An optical encoder on the back of a motor needs a housing that carries its circuit board and keeps the sensor true to the turning disc, 6,000 times a year, close to a motor that runs hot. The motor's back face is the datum: it has a 16 mm bore on the shaft's axis and M3 threads 21.5 mm to either side, a 7.9 mm shaft comes through, and the 20 mm disc's upper face runs at 10.2 mm. The sensor stands 1.05 mm down from the board and must be 0.75 mm from the disc; the board, 1.6 mm thick, has two 1.55 mm locating holes at (18.1, 1.5) and (-18.1, 1.5) mm, a cap above it uses the same two points, and a key must reach the hub's set screw, 5.3 mm up, from the +y side.

Adding up the heights gives the base its own: 10.2 + 0.75 + 1.05 = 12 mm, where the board lies on the open rim.

I mould it in glass-filled PBT, which keeps its size in warmth and takes up little moisture. A 15.9 mm pilot, 1.5 mm long, centres it in the motor. Two moulded dowels, 2.3 mm long, carry that centring through the board into the cap. They stand 1.5 mm off the centre line, so the board cannot go on turned by half a turn. Two round 1.5 mm dowels in the board's round 1.55 mm holes forgive only 0.05 mm of error over the 36.2 mm between them, and a moulding of this size varies by about 0.1 mm either way, so some boards would jam. Only the dowel at (18.1, 1.5) is therefore round; the one at (-18.1, 1.5) is 1.5 mm long in y but 0.9 mm wide in x. Its rounded ends, of 0.45 mm radius about points 0.3 mm from its middle, let it stand √((0.775 - 0.45)² - 0.3²) = 0.125 mm off its hole's centre in x. With the round dowel's 0.025 mm that forgives 0.15 mm: 0.1 mm for the moulding and 0.05 mm for the board's drilling. The round dowel places the board and the narrow one keeps it from turning.

The body is a cup 36 mm across with a flat on the +y side and walls of 1.6 mm. Two ears take the screws. The cup widens by one degree toward its rim, so it leaves a simple two-plate mould. A slot 4.2 mm wide at the open rim, reaching down to 3 mm, lets the key in to the set screw without a slide in the tool.

The part in build123d (millimetres):

```python
"""Encoder base."""

import math
from build123d import *

LEAD_IN = 0.3
ENCODER_D = 36
ENCODER_FLAT = 16.5
ENCODER_EARS = [(-21.5, 0), (21.5, 0)]
ENCODER_EAR_W = 6.6
ENCODER_BASE_H = 12
ENCODER_PILOT = (15.9, 13, 1.5)
KEY_SLOT = (4.2, 3)
ENCODER_DOWELS = [(-18.1, 1.5), (18.1, 1.5)]  # off the centre line, so that the board fits one way only
DOWEL_D = 1.5
DOWEL_W = 0.9  # the first dowel's width along x, which forgives 0.15 of error in their spacing
DOWEL_OUT = 0.7
BOARD_T = 1.6
HUB_D = 13
WALL = 1.6
MOULD_R = 0.5
M3_CLEAR = 3.4
LOW = (Align.CENTER, Align.CENTER, Align.MIN)
HIGH = (Align.CENTER, Align.CENTER, Align.MAX)


def drafted(sketch, start, end, angle, radius=0):
    """The sketch laid at z = start and drawn to z = end, narrowing by the draft angle; the radius rounds that end."""
    way = (0, 0, math.copysign(1, end - start))
    with BuildPart() as part:
        extrude(sketch, abs(end - start), dir=way)
        draft(part.faces() - part.faces().filter_by(Plane.XY), Plane(origin=(0, 0, 0), z_dir=way), angle)
        if radius:
            fillet(part.edges().group_by(Axis((0, 0, 0), way))[-1], radius)
    return part.part.moved(Location((0, 0, start)))


def outline(points, plane=Plane.XY):
    """A closed outline through (u, v) or (u, v, corner radius)."""
    with BuildSketch(plane) as sketch:
        with BuildLine():
            Polyline([p[:2] for p in points], close=True)
        make_face()
        for u, v, radius in (p for p in points if len(p) > 2):
            fillet(sketch.vertices().sort_by_distance((u, v, 0))[0], radius)
    return sketch.sketch


def rectangle(u0, u1, v0, v1, radius=0):
    corners = [(u0, v0), (u1, v0), (u1, v1), (u0, v1)]
    return outline([(*c, radius) if radius else c for c in corners])


def disc(d, at=(0, 0)):
    with BuildSketch() as sketch:
        with Locations(at):
            Circle(d / 2)
    return sketch.sketch


def encoder_plan(inset=0, ears=False):
    """Round, with a flat on the +y side."""
    with BuildSketch() as plan:
        Circle(ENCODER_D / 2 - inset)
        with Locations((0, ENCODER_FLAT - inset)):
            Rectangle(ENCODER_D, 5, align=(Align.CENTER, Align.MIN), mode=Mode.SUBTRACT)
        if ears:
            SlotCenterToCenter(2 * ENCODER_EARS[1][0], ENCODER_EAR_W)
        fillet(plan.vertices().filter_by(lambda v: abs(v.X) < ENCODER_D / 2 + 1), 1.5)
    return plan.sketch


def encoder_base_hollows():
    """The disc's room, the shaft's hole, the screw holes, and a slot that lets a key reach the hub's set screw."""
    _, bore, pilot_h = ENCODER_PILOT
    width, floor = KEY_SLOT
    return [drafted(encoder_plan(WALL), ENCODER_BASE_H, WALL, 1, MOULD_R), drafted(disc(bore + 0.1), WALL, -pilot_h, 1),
            drafted(rectangle(-width / 2, width / 2, HUB_D, ENCODER_D), ENCODER_BASE_H, floor, 2),
            *[drafted(disc(M3_CLEAR + 0.1, ear), ENCODER_BASE_H, 0, 0.6) for ear in ENCODER_EARS]]


pilot, _, pilot_h = ENCODER_PILOT
with BuildPart() as base:
    add(drafted(encoder_plan(ears=True), ENCODER_BASE_H, 0, 1))
    Cylinder(pilot / 2, pilot_h, align=HIGH)
    chamfer(base.edges().group_by(Axis.Z)[0], LEAD_IN)
    add(encoder_base_hollows(), mode=Mode.SUBTRACT)
    # Two dowels carry the pilot's centring on to the board and the cap: the round one places them, the narrow one keeps them from turning
    with BuildSketch(Plane.XY.offset(ENCODER_BASE_H)):
        with Locations(ENCODER_DOWELS[0]):
            SlotOverall(DOWEL_D, DOWEL_W, rotation=90)
        with Locations(ENCODER_DOWELS[1]):
            Circle(DOWEL_D / 2)
    extrude(amount=BOARD_T + DOWEL_OUT)
    chamfer(base.edges().group_by(Axis.Z)[-1], LEAD_IN)

result = base.part
```
